- Carries a 1,000 kg robot, its drive and a 300 kg equipment stand along a floor track.
- Datum: centre line, front edge, in mm.
- Below: six guide blocks, 70 wide, at x = ±338, y = 105, 785, 1,825; four M8 each, 50 x 72. The left row sets the direction.
- Above: three robot pads, 166 x 180, at (0, 115) and (±198, 520), to be welded on. An emergency stop lifts the front one with 90 kN.
- Drive: pinion axis (-180.8, 1,045), 82.4 mm over the teeth, passing down through the plate. Its base, 170 x 240, must lie parallel to the blocks.
- Oiling gear: 63 mm, at (-190.4, 1,230), also passing through.
- Stand: four posts at x = ±222, y = 1,380 and 1,830.
- A 205 mm wide cable chain at x = 20 rises behind y = 1,780.
- Also screwed on above: the drive's mesh adjuster, the oil pump's bracket (STAND in the program), the chain's bracket, two oil distributors and hose clips. Below: two switch cams, four buffer strikers and the gear guard.
- The blocks take their oil through the plate, at x = ±338, y = 166, 724 and 1,764.
- Room: x = ±388, length 2,150. 40 a year.

The 90 kN under the front pad size the plate. Each rail takes half, and at the pad's edge the lever is 255 mm. Over about 300 mm of width, 36 mm of S235 sees 177 MPa, against a yield of 225.

The outline, 1,930 x 760 mm, is plasma cut. Welding the pads warps it, so it is then pressed flat and, last, stress relieved, as pressing leaves stresses that milling would let loose. Only after that are the seats milled.

The block seats are 6 mm deep. The left one ends in a shoulder against the blocks. The right one leaves 1 mm, so that row can find its own line before it is tightened. The drive's seat, 190 x 250 and 5 mm deep, is milled parallel to them.

The openings are 110 mm for the pinion, which leaves room to shift it into mesh, and 84 mm for the oiling gear. A rear notch, 230 x 155, clears the chain by 12.5 mm a side.

The part in CadQuery (millimetres):

```python
"""Carriage plate."""

import math
import cadquery as cq

PITCH = {5: 0.8, 6: 1, 8: 1.25, 10: 1.5, 12: 1.75, 16: 2, 20: 2.5}
CORE = {5: 4.2, 6: 5, 8: 6.8, 10: 8.5, 12: 10.2, 16: 14, 20: 17.5}
CLEAR = {5: 5.5, 6: 6.6, 8: 9, 10: 11, 12: 13.5, 16: 17.5}
TAP_RUN_OUT = 2  # pitches of core hole under a blind thread
RAIL_X = 338  # middle of rail
END_R = 6
BLOCK_W = 70
BLOCK_GRID = (50, 72)
BLOCK_PORT = 61
GEAR_MODULE = 3
TOOTH_PITCH = 10
PINION_TEETH, FELT_TEETH = 24, 18
PINION_R, FELT_R = (teeth * TOOTH_PITCH / math.tau for teeth in (PINION_TEETH, FELT_TEETH))
RACK_BACK = -245
RACK_SIZE = 29
RACK_LINE = RACK_BACK + RACK_SIZE - GEAR_MODULE
TROUGH_X = 20
CAR_L = 1930
CAR_W = 760
CAR_T = 36
CAR_SEAT = 6
CAR_R = 12
CAR_SINK_D, CAR_SINK, FLOAT = 15, 10, 1  # the right row of blocks floats until it is tightened
BLOCK_Y = [105, 785, 1825]
PORT_Y = [BLOCK_Y[0] + BLOCK_PORT, BLOCK_Y[1] - BLOCK_PORT, BLOCK_Y[2] - BLOCK_PORT]
PORT_THREAD, DRAIN = 8, 6.6  # a drain lies under each post of the equipment stand and each thread of the pads
CAR_OPENINGS = [((134, 52), 32), ((0, 1565), 200)]
WINDOW_AT, WINDOW_W, WINDOW_L = (-301, 1100), 58, 320  # for a look at the left rail and its seat
CAR_NOTCH_W, CAR_NOTCH_L = 230, 155  # the chain dips through the rear edge
PAD_AT = [(0, 115), (198, 520), (-198, 520)]
FRONT_PAD_HOLES, SIDE_PAD_HOLES = [(0, -60), (0, -22)], [(40, 17), (8, 0)]
CAM_X = 198
CAM_Y = 240
CAM_H = 49
CAM_FLAT = 80
CAM_TAB = 30
CAM_TAB_H = 12
CAM_ANGLE = 30
CAM_FOOT = CAM_FLAT / 2 + round((CAM_H - CAM_TAB_H) / math.tan(math.radians(CAM_ANGLE)))
CAM_SCREW_Y = CAM_FOOT + CAM_TAB / 2
STRIKER_X = 292
STRIKER_W = 35
STRIKER_SCREW_Y = 8
LEG_X = 222
LEG_Y = [1380, 1830]
SHOE_GRID = (92, 144)
SHELF_Y = 1704
SHELF_SCREW_AT = (100, 48)
DRIVE_X, DRIVE_Y, DRIVE_OPENING = RACK_LINE + PINION_R, 1045, 110
MOUNT_SEAT, MOUNT_SEAT_W, MOUNT_SEAT_L = 5, 190, 250  # milled parallel to the block seats
MOUNT_SLOTS = [(x, y) for x in (-60, 0, 60) for y in (-103, 103)]
ADJUSTER_X = -67
ADJUSTER_SCREW_Y = 25
HOOD_X = -173
HOOD_Y = 1135
HOOD_GRID = (50, 332)
OILER_X = RACK_LINE + FELT_R
OILER_Y = 1230
OILER_OPENING = 84
OILER_SCREW_X = 55
STAND_Y = 1055
STAND_SCREW_X = 243
STAND_SCREW_Y = 80
MANIFOLD_X = 155
MANIFOLD_Y = 845
MANIFOLD_SCREW_X = 31
OILER_HOSE_X = -10
SADDLE_Y = [450, 1130, 1500]
SADDLE_W = 12
SIDES = (1, -1)


def grid(across, along, at=(0, 0)):
    return [(at[0] + i * across / 2, at[1] + j * along / 2) for i in SIDES for j in SIDES]


BLOCK_SCREWS = [p for s in SIDES for y in BLOCK_Y for p in grid(*BLOCK_GRID, (s * RAIL_X, y))]
OIL_PORTS = [(s * RAIL_X, y) for s in SIDES for y in PORT_Y]
LEGS = [(s * LEG_X, y) for y in LEG_Y for s in SIDES]
SHOE_SCREWS = [p for at in LEGS for p in grid(*SHOE_GRID, at)]
PAD_HOLES = [FRONT_PAD_HOLES, SIDE_PAD_HOLES, [(-x, y) for x, y in SIDE_PAD_HOLES]]
CAR_DRAINS = LEGS + [(at[0] + x, at[1] + y) for at, holes in zip(PAD_AT, PAD_HOLES) for x, y in holes]
CAMS = [(CAM_X, CAM_Y), (CAM_X, CAR_L - CAM_Y)]
CAM_SCREWS = [(x, y + s * CAM_SCREW_Y) for x, y in CAMS for s in SIDES]
MOUNT_SCREWS = [(DRIVE_X + x, DRIVE_Y + y) for x, y in MOUNT_SLOTS]
ADJUSTER_SCREWS = [(ADJUSTER_X, DRIVE_Y + s * ADJUSTER_SCREW_Y) for s in SIDES]
OILER_SCREWS = [(OILER_X + s * OILER_SCREW_X, OILER_Y) for s in SIDES]
STAND_SCREWS = [(STAND_SCREW_X, STAND_Y + s * STAND_SCREW_Y) for s in SIDES]
MANIFOLD_SCREWS = [(i * MANIFOLD_X + j * MANIFOLD_SCREW_X, MANIFOLD_Y) for i in SIDES for j in SIDES]
SHELF_SCREWS = [(TROUGH_X + s * SHELF_SCREW_AT[0], SHELF_Y + SHELF_SCREW_AT[1]) for s in SIDES]
STRIKER_Y = [STRIKER_W / 2, CAR_L - STRIKER_W / 2]
STRIKER_SCREWS = [p for y in STRIKER_Y for p in grid(2 * STRIKER_X, 2 * STRIKER_SCREW_Y, (0, y))]
HOOD_SCREWS = grid(*HOOD_GRID, (HOOD_X, HOOD_Y))
SADDLE_SCREWS = [(s * (RAIL_X + SADDLE_W), y) for y in SADDLE_Y for s in SIDES] + [(OILER_HOSE_X + SADDLE_W, DRIVE_Y)]
UNDER_THREADS = [(8, 16, CAM_SCREWS + STRIKER_SCREWS), (6, 12, HOOD_SCREWS)]
CAR_THREADS = [(12, 22 + MOUNT_SEAT, MOUNT_SCREWS), (10, 21, SHOE_SCREWS + ADJUSTER_SCREWS + STAND_SCREWS + SHELF_SCREWS), (8, 16, OILER_SCREWS), (6, 12, MANIFOLD_SCREWS + SADDLE_SCREWS)]  # size, depth, places


def block(at, width, length, depth):
    """A block that hangs from the top face."""
    return cq.Workplane("XY", origin=(*at, 0)).rect(width, length).extrude(-depth)


def drill(body, places, z, d, depth):
    """Holes from height z, upward if the depth is positive."""
    return body.cut(cq.Workplane("XY", origin=(0, 0, z)).pushPoints(places).circle(d / 2).extrude(depth))


def tap_blind(body, places, z, d, depth, way):
    body = drill(body, places, z, d, way * depth)
    return drill(body, places, z, CORE[d], way * (depth + TAP_RUN_OUT * PITCH[d]))


SEAT_EDGES = [RAIL_X - BLOCK_W / 2 - FLOAT, -(RAIL_X - BLOCK_W / 2)]  # the left blocks lie against their shoulder

openings = CAR_OPENINGS + [((DRIVE_X, DRIVE_Y), DRIVE_OPENING), ((OILER_X, OILER_Y), OILER_OPENING)]
plate = (
    block((0, CAR_L / 2), CAR_W, CAR_L, CAR_T)
    .cut(block((TROUGH_X, CAR_L), CAR_NOTCH_W, 2 * CAR_NOTCH_L, CAR_T))
    .edges("|Z")
    .fillet(CAR_R)
    .cut(block(WINDOW_AT, WINDOW_W, WINDOW_L, CAR_T).edges("|Z").fillet(CAR_R))
)
for at, d in openings:
    plate = drill(plate, [at], 0, d, -CAR_T)

plate = plate.cut(block((DRIVE_X, DRIVE_Y), MOUNT_SEAT_W, MOUNT_SEAT_L, MOUNT_SEAT).edges("|Z").fillet(END_R))
for edge, s in zip(SEAT_EDGES, SIDES):
    plate = plate.cut(
        cq.Workplane("XY", origin=(edge + s * BLOCK_W, CAR_L / 2, -CAR_T))
        .rect(2 * BLOCK_W, CAR_L)
        .extrude(CAR_SEAT)
    )

plate = drill(plate, BLOCK_SCREWS, 0, CLEAR[8], -CAR_T)
plate = drill(plate, BLOCK_SCREWS, 0, CAR_SINK_D, -CAR_SINK)
plate = drill(plate, CAR_DRAINS, 0, DRAIN, -CAR_T)
plate = drill(plate, OIL_PORTS, 0, CORE[6], -CAR_T)
plate = drill(plate, OIL_PORTS, 0, 6, -PORT_THREAD)
for d, depth, places in CAR_THREADS:
    plate = tap_blind(plate, places, 0, d, depth, -1)
for d, depth, places in UNDER_THREADS:
    plate = tap_blind(plate, places, -CAR_T, d, depth, 1)

result = plate
```
